This part leads the coil's flux from a steel yoke to the armature of a 50/60 Hz mains relay. On its axis, z counts from the yoke's inner face towards the armature; y is across it. Sizes are in mm.
- Yoke: plate from z -1.5 to 0, hole 5.0. Behind it, a space 5.8 across and 0.6 deep is free.
- Bobbin: 13.8 long from z 0, gripping on a 5.46 circle.
- Copper shading ring: 1.2 thick. Its straight bar covers y 0 to 2.4; its arc, inside radius 3.6, lies on the -y side. It must enclose most of the pole and stay below its face.
- Armature: flat, hinged at y -9.9, meeting the pole at z 15.9 within 0.01. It loads the magnet with 20 N mm and must release by 66 V.
- Estimated peak flux: 31 µWb.
- Quantity: 1,000,000 a year.

A round steel pin with one head suits cold heading at a million a year. The pole takes only 2.0 x (7.0 / 5.5)² = 3.2 mm of the 5.5 mm wire. C10C is soft enough to head and stake, and a magnetic anneal between the two, before the core enters the plastic bobbin, lowers the coercivity, and so the leftover flux that could hold the armature. It is nickel plated.

The 5.5 mm shank has 23.8 mm², so the estimated flux gives 31 / 23.8 = 1.3 T. The 7.0 mm pole keeps the bobbin on, with 0.1 mm of play.

A slot 2.5 mm wide divides the pole face into 18.9 and 3.6 mm². The ring encloses the larger part, 18.9 / 22.5 = 84%, and delays its flux so that the pull doesn't fall to zero. At 1.5 mm deep, the slot sinks the ring by 0.3 mm. Its edges are peened over the ring and end 0.1 mm below the face.

The 5.0 mm tail is spread to 5.4 mm behind the yoke, once the pole face is set level.

The model, in CadQuery:

```python
"""Core."""

import math

import cadquery as cq

PLAY = 0.1
ROOM = 0.3
YOKE_T = 1.5
YOKE_Y = -12.1
HINGE_Y = 5.3
TAIL_D = 5.0
STAKE_D = 5.4
STAKE_H = 0.3
CORE_D = 5.5
POLE_D = 7.0
POLE_H = 2.0
RING_T = 1.2
SLOT_AT, SLOT_W, SLOT_DEEP = 1.2, 2.5, RING_T + ROOM
CORE_L = HINGE_Y - YOKE_Y - YOKE_T
SHANK_L = CORE_L - POLE_H


def level(z):
    return cq.Workplane("XY", origin=(0, 0, z))


end = -YOKE_T - STAKE_H
core = (
    level(end).circle(STAKE_D / 2).extrude(STAKE_H)
    .faces(">Z").workplane().circle(TAIL_D / 2).extrude(YOKE_T)
    .faces(">Z").workplane().circle(CORE_D / 2).extrude(SHANK_L)
    .faces(">Z").workplane().circle(POLE_D / 2).extrude(POLE_H)
)

# slot of the shading ring
slot = level(CORE_L - SLOT_DEEP).center(0, SLOT_AT).rect(2 * POLE_D, SLOT_W).extrude(SLOT_DEEP)
core = core.cut(slot)

# its edges are peened over the ring, below the pole face
peening = (
    level(CORE_L - ROOM)
    .pushPoints([(0, SLOT_AT - SLOT_W / 2), (0, SLOT_AT + SLOT_W / 2)])
    .rect(2.0, 2 * ROOM)
    .extrude(ROOM - PLAY)
)
core = core.union(peening)

# four marks of the staking punch
inner = 2.2 / 2 - 1.0 / math.tan(math.radians(60))
mark = (
    level(end)
    .polyline([
        (TAIL_D / 2 - 0.5, -inner),
        (TAIL_D / 2 + 0.5, -2.2 / 2),
        (TAIL_D / 2 + 0.5, 2.2 / 2),
        (TAIL_D / 2 - 0.5, inner),
    ])
    .close()
    .extrude(STAKE_H / 2)
)
for angle in (0, 90, 180, 270):
    core = core.cut(mark.rotate((0, 0, 0), (0, 0, 1), angle))

result = core
```
